The kiosk's window pane is held from inside along its top and bottom edges, and this part does the holding: two per kiosk, 300 a year.

It seats on a steel bar, 850 mm long and 20 wide, with six M4 threads 160 mm apart, the outer ones 400 from its middle. From the line of threads the bar reaches 12 mm away from the pane and 8 toward it. The pane's edge runs parallel at 10 mm, and customers see the glass from 25 mm on.

The bar's seat is 2 mm above the back of the pane. A rubber strip, 2.4 mm thick, covers the first 12 mm of glass. Somebody leaning on the window pushes the pane inward with up to 300 N, perhaps all near one edge.

The seat's height already sets the squeeze: a flat part on the bar presses the rubber from 2.4 to 2 mm, however hard the screws are turned. So this can be a plain strip with no folds, cut on the laser from 3 mm S235.

It is 850 mm long like the bar, and 35 wide. It starts flush with the bar's far side and ends 23 mm from the screws. That covers the whole rubber strip and stays 2 mm out of the customer's sight.

The worst place is an end, where the last screw's share of the strip is only 105 mm long. If the full 300 N falls there, it bends with 300 x 16 / 150 mm³ = 32 MPa across the screw's hole. Six holes of 5 mm take the M4 screws with play for the welded bar.

The part in FreeCAD (millimetres):

```python
"""Glass clamp."""

import FreeCAD as App
import Part
from FreeCAD import Vector

BRACKET = 3
CLEAR = 5
GLAZING_BAR, GLAZING_PAD, GLAZING_EDGE, CLAMP_W = (850, 20, 10), 2, 10, 35  # the pane's edge lies GLAZING_EDGE from the screws
GLAZING_SCREWS = [(x, 0) for x in range(-400, 401, 160)]
Z = Vector(0, 0, 1)


def on_top(points, z):
    return [Vector(x, y, z) for x, y in points]


def drill(shape, places, d, depth):
    return shape.cut([Part.makeCylinder(d / 2, depth, place, -Z) for place in places])


def rounded(width, height, radius, x=0, y=0):
    """A rectangle with round corners, as a face."""
    arcs = []
    for n, (i, j) in enumerate(((1, 1), (-1, 1), (-1, -1), (1, -1))):
        centre = Vector(x + i * (width / 2 - radius), y + j * (height / 2 - radius), 0)
        arcs.append(Part.makeCircle(radius, centre, Z, n * 90, (n + 1) * 90))
    edges = []
    for arc, following in zip(arcs, arcs[1:] + arcs[:1]):
        start = arc.valueAt(arc.LastParameter)
        end = following.valueAt(following.FirstParameter)
        edges += [arc, Part.makeLine(start, end)]
    return Part.Face(Part.Wire(edges))


def along_z(section, z0, z1):
    return section.translated(Z * z0).extrude(Z * (z1 - z0))


BAR_HEEL = GLAZING_EDGE - GLAZING_PAD - GLAZING_BAR[1]


def make_glass_clamp():
    """Lies on the bar's seat at z = 10; z = 0 is the bar's foot, y = 0 the line of threads, and the pane lies toward +y."""
    length, _, seat = GLAZING_BAR
    clamp = along_z(rounded(length, CLAMP_W, 3, 0, BAR_HEEL + CLAMP_W / 2), seat, seat + BRACKET)
    return drill(clamp, on_top(GLAZING_SCREWS, seat + BRACKET), CLEAR, BRACKET)


result = make_glass_clamp()
Part.show(result)
```
